In a wall air conditioner, the copper bends at the coil's right end stand above the fan motor and drip when cooling. Their water has to reach the drain pan without touching the motor.

Depths are forward from the casing's back, heights from its underside, and widths outward from the coil's end plate:
- The bends above the motor reach 38 mm outward. The lowest of them is 191 mm up, about 15 mm forward.
- The motor's cover is highest 66 mm forward, at 177.5 mm.
- The pan's trough lies open between 107 and 158 mm forward, well below, and extends 41 mm outward.
- One screw of the motor cover can be shared: 3.5 mm, driven from the front, 19.4 mm outward and 158 mm up. The ear under its head faces forward at 69 mm. From 23.6 mm outward, the cover's barrel stands forward of this ear.
- The water runs by gravity.
- 200,000 a year.

The lowest bend is only some 13 mm higher than the motor cover, so the tray is a shallow channel, 6 mm high with 2 mm walls. It is 41 mm wide, which covers the bends.

It falls 4° toward the front. That is enough to empty it and still lets it pass about 1 mm over the cover's highest point. The front end is open and lets the water drop into the trough from 118 mm forward.

The piece is moulded in HIPS, and the mould opens vertically although the tray lies at 4°. Its sides therefore lean 6°, so that the end wall keeps at least 2° of draft.

A lug 2.4 mm thick at its top hangs down in front of the cover's ear. Its middle is 1.5 mm nearer the end plate than the screw, so that it clears the cover's barrel by 0.3 mm. Its slot is open at the bottom, so the tray drops over the place of the screw, and the screw then clamps tray and cover together.

The part in CadQuery (millimetres):

```python
"""Drip tray. Under the bends and over the motor; its open end drips into the pan. Its lug lies under a screw of the motor cover.

x runs outward from the unit's middle, and the outer face of the coil's end plate is at x = 246.6.
y = 0 is the casing's back and forward is -y; z = 0 is the casing's underside.
"""

import cadquery as cq

SEAM = -66
DRAFT = 0.6
CLEAR = 3.9
AXIS = (SEAM, 130)
SEATS, SEAT_SCREW = (-347.5, 266, 324), 28
TRAY_X, TRAY_Y, TRAY_Z, TRAY_FALL = (247, 288), (-118, -4), 175, 4
DOWN = (0, 0, -1)
RIGHT = (1, 0, 0)


def block(at, width, height, length, draft):
    """A block that goes down from at and narrows by draft; width lies along x."""
    return cq.Workplane(cq.Plane(at, RIGHT, DOWN)).rect(width, height).extrude(length, taper=draft)


SEAT_SCREWS = [(x, AXIS[1] + s * SEAT_SCREW) for x in SEATS for s in (-1, 1)]


def tray_body(inset):
    (x0, x1), (y0, y1) = TRAY_X, TRAY_Y
    return (
        block(
            ((x0 + x1) / 2, (y1 - y0) / 2 - 2 * inset, 6),
            x1 - x0 - 2 * inset,
            y1 - y0 + 2 * inset,
            6 - inset,
            TRAY_FALL + 2,
        )
        .rotate((0, 0, 0), (1, 0, 0), TRAY_FALL)
        .translate((0, y0, TRAY_Z))
    )


x, z = SEAT_SCREWS[3]
lug = block((x - 1.5, SEAM - 4, TRAY_Z + 5), 10.8, 2.4, TRAY_Z + 10 - z, DRAFT)
slot = (
    cq.Workplane("XY", origin=(x, SEAM - 4.5, z - 8))
    .box(CLEAR, 9, 16 + CLEAR)
    .edges("|Y")
    .fillet(1.9)
)

result = tray_body(0).union(lug).cut(tray_body(2)).cut(slot)
```
